A still tube through the middle of a spinning drone motor. It carries a spray head or an aerial below the rotor. Lengths in mm; z = 0 is the motor's mounting face.

- Held at one end in a bore of 18.76, from z = −14 to 0, with two opposite M3 set screws at z = −9.5.
- The turning shaft round it has a bore of 20.5, from z = 0.7 to 61.5. They must never touch.
- At the far end a spray head grips it with a 19.09 bore, at z = 96 to 108 and 126 to 130; two opposite 4 mm pegs at z = 128, in line with the set screws, stop it from turning. An aerial's socket takes it from z = 104 to 134 instead.
- Through it pass an 8 mm hose and three thin wires.
- Sideways load: 3.5 N·m in a hard landing.
- Spray mist and rinsing.
- 120,000 a year.

The 20.5 mm shaft bore and the hose inside leave room for a thin wall only. Standard 6061-T6 tube of 19.05 × 1.2 mm fits: 0.7 mm of air to the shaft, and a 16.65 mm bore for hose and wires.

It is sawn to 148 mm. The first 15 mm are turned to 18.8, which makes a true press fit in the 18.76 bore; drawn tube isn't round enough for that. A short cone leads back to full size.

At the mouth of the seat 3,500 N·mm / 251 mm³ = 14 MPa, low for this alloy. At the shaft's far end the tube bends aside by 3,500 × 61.5² / (2 × 69,000 × 2,690) = 0.04 mm, far less than the gap.

Two 3.2 mm holes take the set screws' ends and two of 4.1 mm the pegs. Anodising guards it against the spray.

The part in CadQuery (millimetres):

```python
"""Support tube."""

import cadquery as cq

SUPPORT_D, SUPPORT_WALL, SUPPORT_START, SUPPORT_END, SUPPORT_SPIGOT = 19.05, 1.2, -14, 134, 18.8
SET_SCREW_Z = -9.5  # their ends stand in holes of the support tube
PEG_D, PEG_Z = 4, 128
SUPPORT_HOLES = [(PEG_Z, PEG_D + 0.1), (SET_SCREW_Z, 3.2)]

bore_r = SUPPORT_D / 2 - SUPPORT_WALL

# stands still inside the lower rotor's shaft
part = (
    cq.Workplane("XZ")
    .polyline([
        (bore_r, SUPPORT_START),
        (SUPPORT_SPIGOT / 2, SUPPORT_START),
        (SUPPORT_SPIGOT / 2, 1),
        (SUPPORT_D / 2, 2),
        (SUPPORT_D / 2, SUPPORT_END),
        (bore_r, SUPPORT_END),
    ])
    .close()
    .revolve(360, (0, 0), (0, 1))
)
for z, d in SUPPORT_HOLES:
    part = part.cut(cq.Workplane("XZ", origin=(0, 0, z)).circle(d / 2).extrude(SUPPORT_D, both=True))

result = part
```
